Two forearms of a drawing robot meet at a common tip joint. This one only guides: it joins an elbow to the tip, 170 mm away, and lies uppermost, in full view.

Datum: elbow axis and underside.

- At the elbow a hub, 20 mm across, hangs below. It has a 5.97 mm pilot, 2 mm high, and is pulled up by three M2.5 screws from underneath, at radius 6.5, at 0°, 120° and 240° from the line to the tip. They can reach 3.7 mm into this part. Nothing of this joint should show on top.
- At the tip it holds the outer rings of two flanged bearings, 25 x 32 x 4, with flanges 34 x 1, one on each face. The rings must stay 0.5 mm apart.
- The links below reach up to 1.5 mm under the datum.
- A 1 N load at the tip may bend it by 0.1 mm at most; light weight matters, as a motor lifts it.
- Yearly need: 150.

Thickness follows from the tip: each bearing has 3 mm behind its flange, and with 0.5 mm between them that makes 6.5 mm. The eye is then a plain through bore, 0.02 mm under the rings' size for a press fit.

At that thickness the elbow's threads can be blind. They are drilled 5.4 mm deep from below and leave 1.1 mm closed on top. A 6 mm bore beside them takes the hub's pilot, so the screws don't have to centre anything.

Both ends have a radius of 20 mm, which puts 4 mm of metal round the 32 mm seat and covers the flange. Between them, four slots of 50 x 6 mm take out 21 g of some 140. The remaining 28 mm of width bends by less than 0.04 mm under 1 N.

It is milled from 6061: underside, outline, slots and both bores in one set-up, which keeps the 170 mm true. Slot rims get a 0.3 mm chamfer for the hand.

CAD program (FreeCAD, mm):

```python
"""Left forearm."""

from math import cos, radians, sin

import FreeCAD as App
import Part
from FreeCAD import Vector

TAP_DRILL = {2: 1.6, 2.5: 2.05, 3: 2.5, 4: 3.3}
EDGE = 0.5  # chamfer on plates and links
LEAD = 0.3  # lead-in on seats and pilots
BREAK = 0.3  # chamfer on the rims of slots, recesses and openings
PRESS = 0.02
F6705 = (25, 32, 4, 34, 1)
FOREARM = 170
LINK_T = 6.5
LINK_R = 20
SLOT_WIDTH = 6
SLOT_ROW = 7.5
SLOTS = [(33, 83), (90, 140)]
PILOT = 6
PILOT_DEPTH = 2.5
ELBOW_SCREW_R, BLIND_THREAD, BLIND_DRILL = 6.5, 4.4, 5.4
Z = Vector(0, 0, 1)
DOWN = Vector(0, 0, -1)


def polar(r, angle):
    return (r * cos(radians(angle)), r * sin(radians(angle)))


def circle_of(r, count, start=0):
    return [polar(r, start + k * 360 / count) for k in range(count)]


def drill(part, d, depth, points, way):
    """Bores from each point into the face that looks along way."""
    return part.cut([Part.makeCylinder(d / 2, depth, p, -way) for p in points])


def chamfer_mouth(part, d, size, points, way):
    return part.cut([Part.makeCone(d / 2 + size, d / 2, size, p, -way) for p in points])


def seat(part, d, depth, points, way):
    """A fitted bore with its lead-in."""
    part = drill(part, d, depth, points, way)
    return chamfer_mouth(part, d, LEAD, points, way)


def tap(part, m, depth, points, way, drilled=None):
    part = drill(part, m, depth, points, way)
    if drilled:
        part = drill(part, TAP_DRILL[m], drilled, points, way)
    return part


def face_edges(part):
    """The edges that lie in a plate's two faces."""
    return [e for e in part.Edges
            if min(abs(e.CenterOfMass.z), abs(e.CenterOfMass.z - LINK_T)) < 1e-4]


def break_edges(part, size=EDGE):
    """Chamfers the outline of a plate on both faces."""
    return part.makeChamfer(size, face_edges(part))


def break_rims(part):
    """Chamfers the rims of the slots on both faces."""
    rims = [e for e in face_edges(part)
            if SLOTS[0][0] - 1 < e.CenterOfMass.x < SLOTS[-1][1] + 1
            and abs(e.CenterOfMass.y) < SLOT_ROW + SLOT_WIDTH]
    return part.makeChamfer(BREAK, rims)


def rounded_bar(x1, x2, y, r):
    """A plate with round ends about (x1, y) and (x2, y)."""
    a, b = Vector(x1, y - r, 0), Vector(x2, y - r, 0)
    c, d = Vector(x2, y + r, 0), Vector(x1, y + r, 0)
    wire = Part.Wire([
        Part.LineSegment(a, b).toShape(),
        Part.Arc(b, Vector(x2 + r, y, 0), c).toShape(),
        Part.LineSegment(c, d).toShape(),
        Part.Arc(d, Vector(x1 - r, y, 0), a).toShape(),
    ])
    return Part.Face(wire).extrude(Vector(0, 0, LINK_T))


ELBOW_SCREWS = circle_of(ELBOW_SCREW_R, 3)


def forearm_slots(outer_row):
    r = SLOT_WIDTH / 2
    return [rounded_bar(start + r, end - r, y, r)
            for y, row in ((SLOT_ROW, SLOTS), (-SLOT_ROW, outer_row))
            for start, end in row]


def hub_face(part, x, screws):
    """Pilot and three blind threads in a link's underside."""
    part = seat(part, PILOT, PILOT_DEPTH, [Vector(x, 0, 0)], DOWN)
    return tap(part, 2.5, BLIND_THREAD, [Vector(x + u, v, 0) for u, v in screws], DOWN, BLIND_DRILL)


def bearing_eye(part, x, bearing, length=LINK_T):
    part = seat(part, bearing[1] - PRESS, length, [Vector(x, 0, LINK_T)], Z)
    return chamfer_mouth(part, bearing[1] - PRESS, LEAD, [Vector(x, 0, LINK_T - length)], DOWN)


link = rounded_bar(0, FOREARM, 0, LINK_R)
link = break_edges(link)
link = link.cut(forearm_slots(SLOTS))
link = break_rims(link)
link = hub_face(link, 0, ELBOW_SCREWS)
link = bearing_eye(link, FOREARM, F6705)

result = link
Part.show(result)
```
